The open front of a sheet-steel control box, 300 x 400 mm with 1.5 mm walls, needs a flat face for its door to seal on. The door brings a foam gasket 8 mm wide, which runs 1 mm inside the box's outline and is squeezed from 6 to 4 mm. Measured from the middle of the opening, two M4 screws pull the door shut at 100 mm to either side and 207 mm down. Its top edge hangs behind two steel tongues, 4 mm thick and also 100 mm to either side, which are welded under the box's roof and to the part that carries the flat face, and reach 17 mm below the box's top. A mounting plate of 276 x 364 mm must still go in through the front. The box is used indoors, and 30 are built a year.

A 1.5 mm sheet edge is too narrow to seal on and too thin to tap, so a flat frame is welded onto it. It is 10 mm wide, which gives the 8 mm gasket 1 mm to spare on each side. The opening of 280 x 380 mm lets the mounting plate through with 2 mm a side; the tongues leave 373 mm of its height free, 9 mm more than the plate needs.

I cut it in one piece from 4 mm S235 by laser; a frame welded from strips would have joints to grind flat under the gasket. At 4 mm it also takes nearly six turns of M4 thread, so no weld nuts are needed.

The screws sit in two rounded ears, 14 mm wide, below the frame. The holes thus lie outside the gasket, and water that creeps along a thread doesn't reach the inside.

The model, in CadQuery:

```python
"""Cabinet rim."""

import cadquery as cq

CAB_W = 300
CAB_H = 400
RIM_W = 10
RIM_T = 4
SHEET = 1.5
DOOR_XS = (-100, 100)
EAR_W = 14
EAR_DROP = 7
EARS = [(x, -CAB_H / 2 - EAR_DROP) for x in DOOR_XS]
hole = 4

plate = cq.Workplane("XY").rect(CAB_W, CAB_H).extrude(RIM_T).edges("|Z").fillet(SHEET)
ears = (
    cq.Workplane("XY")
    .pushPoints([(x, -CAB_H / 2) for x in DOOR_XS])
    .slot2D(2 * EAR_DROP + EAR_W, EAR_W, 90)
    .extrude(RIM_T)
)
opening = (
    cq.Workplane("XY")
    .rect(CAB_W - 2 * RIM_W, CAB_H - 2 * RIM_W)
    .extrude(RIM_T)
    .edges("|Z")
    .fillet(RIM_T)
)
ear_holes = cq.Workplane("XY").pushPoints(EARS).circle(hole / 2).extrude(RIM_T)

result = plate.union(ears).cut(opening).cut(ear_holes)
```
